Air at up to 7 bar moves this piston, which works two levers in a gripper with 220 N forwards and 165 N back. Measured from the body's front face, a recess for the levers, 4.2 mm high, goes 13.8 mm deep. The rod's 10 mm bore crosses it and goes on as a bearing to 24.5 mm, with a U-cup seal between 18.9 and 22.1 mm. A 20 mm cylinder follows to 39.7 mm, then opens to 20.6 mm before a cap at 43.5 mm; 2 mm air passages enter at 28 and 42 mm. The levers' forks, 4 mm thick together, hold a 3 × 8 mm cross pin that must travel from 4.4 mm (piston forward) to 10.1 mm. The piston also carries a 20 × 14 × 2.24 mm seal, an 18.5 × 14.5 × 3 mm split magnet ring and a 15 × 9.6 × 1 mm bumper washer. It runs greased for two million cycles a year, and 300 are needed annually.

Rod and head are one piece of 6061-T6, turned, slotted, hard anodised for wear and polished on the rod. There is no joint to leak or loosen.

The rod's end has a 4.2 mm slot for the forks, and the pin is pressed across it. The pin's 2.97 mm hole is plugged during anodising, as the film would raise the interference from about 0.035 to 0.06 mm. Each cheek carries 110 N on about 3 × 1.9 mm, or 19 MPa. This end is turned down to 9 mm, so its slotted edges pass inside the U-cup's lip, and a gentle cone then opens the lip to the full rod.

The head's front part is only 18.5 mm across, flush with the magnet. That leaves a 0.75 mm gap for air from the 28 mm passage when the piston is forward. The seal sits behind it, always clear of that passage.

At the back a 12 mm boss meets the cap and keeps a space open to the rear passage. A shallow slot in it takes a blade that holds the piston in line while the levers go in.

CAD program (OpenSCAD, mm):

```openscad
// Piston. Piston and rod in one, along z; the cross pin lies on y.
//
// z = 0 is the pin's axis, and z runs to the rear. BORE_FLOOR, SEAT_Y, PIVOT_Y and pin_y count from the body's front face.

$fn = 96;
eps = 0.01;

MOUTH = 0.3;  // chamfer at the boss's end
DOWEL_PRESS = 2.97;
BORE = 20;
BORE_FLOOR = 24.5;
SEAT_Y = 43.5;
PIVOT_X = 13.25;
PIVOT_Y = 7.25;
GAP_SHUT = 17;
FINGER_STROKE = 5;
SOCKET_X = PIVOT_X - (GAP_SHUT + FINGER_STROKE) / 2;  // straight in front of the pivot at half stroke
LEVER_OUT = 12;

// The levers' angle from half stroke at a finger gap; opening is positive.
function lever_angle(gap) = asin((gap / 2 + SOCKET_X - PIVOT_X) / LEVER_OUT);

// Where the rod's cross pin stands at a finger gap.
function pin_y(gap) = PIVOT_Y - PIVOT_X * tan(lever_angle(gap));

GAP_OPEN = GAP_SHUT + 2 * FINGER_STROKE;

// hard anodising adds 0.025 to each diameter
PISTON_D = 19.9;
ROD_D = 9.93;
ROD_NOSE = 3.2;
ROD_LEAD = 0.6;

ROD_SLOT_W = 4.2;
ROD_SLOT_TO = 4.8;
ROD_SLOT_MOUTH = 0.5;

// the slotted end passes inside the seal's lip, and a 15 degree cone opens it
ROD_END_D = 9;
ROD_END_TO = 5.2;
ROD_CONE = 1.7;

BUMPER_T = 1;
MAGNET_D = 18.5;
MAGNET_BORE = 14.5;
MAGNET_T = 3;
LANDS = [1.2, 1.4, 1.5];  // before the magnet, between magnet and seal, behind the seal
PISTON_GROOVE_D = 14;
PISTON_GROOVE_W = 2.5;
BOSS_D = 12;  // meets the cap and keeps the head port open
BOSS_SLOT_DEEP = 1.5;  // a blade in this slot holds the rod's slot in line with the recess while the levers go in
PISTON_FRONT = BORE_FLOOR + BUMPER_T - pin_y(GAP_OPEN);
MAGNET_AT = PISTON_FRONT + LANDS[0];
PISTON_GROOVE_AT = MAGNET_AT + MAGNET_T + LANDS[1];
PISTON_BACK = PISTON_GROOVE_AT + PISTON_GROOVE_W + LANDS[2];
PISTON_END = SEAT_Y - pin_y(GAP_SHUT);

// Rod, head and boss without the two grooves, as [radius, distance behind the cross pin].
module piston_outline() {
    end = ROD_END_D / 2;
    rod = ROD_D / 2;
    head = PISTON_D / 2;
    edge = 0.2;
    polygon([
        [0, -ROD_NOSE],
        [end - ROD_LEAD, -ROD_NOSE],
        [end, -ROD_NOSE + 2 * ROD_LEAD],
        [end, ROD_END_TO],
        [rod, ROD_END_TO + ROD_CONE],
        [rod, PISTON_FRONT],
        [MAGNET_D / 2 - edge, PISTON_FRONT],
        [MAGNET_D / 2, PISTON_FRONT + edge],
        [MAGNET_D / 2, MAGNET_AT + MAGNET_T],
        [head - edge, MAGNET_AT + MAGNET_T],
        [head, MAGNET_AT + MAGNET_T + edge],
        [head, PISTON_BACK - edge],
        [head - edge, PISTON_BACK],
        [BOSS_D / 2, PISTON_BACK],
        [BOSS_D / 2, PISTON_END - MOUTH],
        [BOSS_D / 2 - MOUTH, PISTON_END],
        [0, PISTON_END]
    ]);
}

// The half section of a groove, open to the outside.
module groove(root, at, width) {
    translate([root / 2, at])
        square([BORE, width]);
}

// The rod's slot with its chamfered mouth, and the boss's slot, seen along x.
module slots() {
    translate([-ROD_SLOT_W / 2, -ROD_NOSE - eps])
        square([ROD_SLOT_W, ROD_SLOT_TO + ROD_NOSE + eps]);
    translate([0, -ROD_NOSE])
        circle(r = ROD_SLOT_W / 2 + ROD_SLOT_MOUTH, $fn = 4);
    translate([0, PISTON_END])
        square([ROD_SLOT_W, 2 * BOSS_SLOT_DEEP], center = true);
}

module piston() {
    difference() {
        rotate_extrude()
            difference() {
                piston_outline();
                groove(MAGNET_BORE, MAGNET_AT, MAGNET_T);
                groove(PISTON_GROOVE_D, PISTON_GROOVE_AT, PISTON_GROOVE_W);
            }
        rotate([90, 0, 90])
            linear_extrude(height = 2 * BORE, center = true)
                slots();
        // cross pin
        rotate([90, 0, 0])
            cylinder(d = DOWEL_PRESS, h = ROD_D, center = true);
    }
}

piston();
```
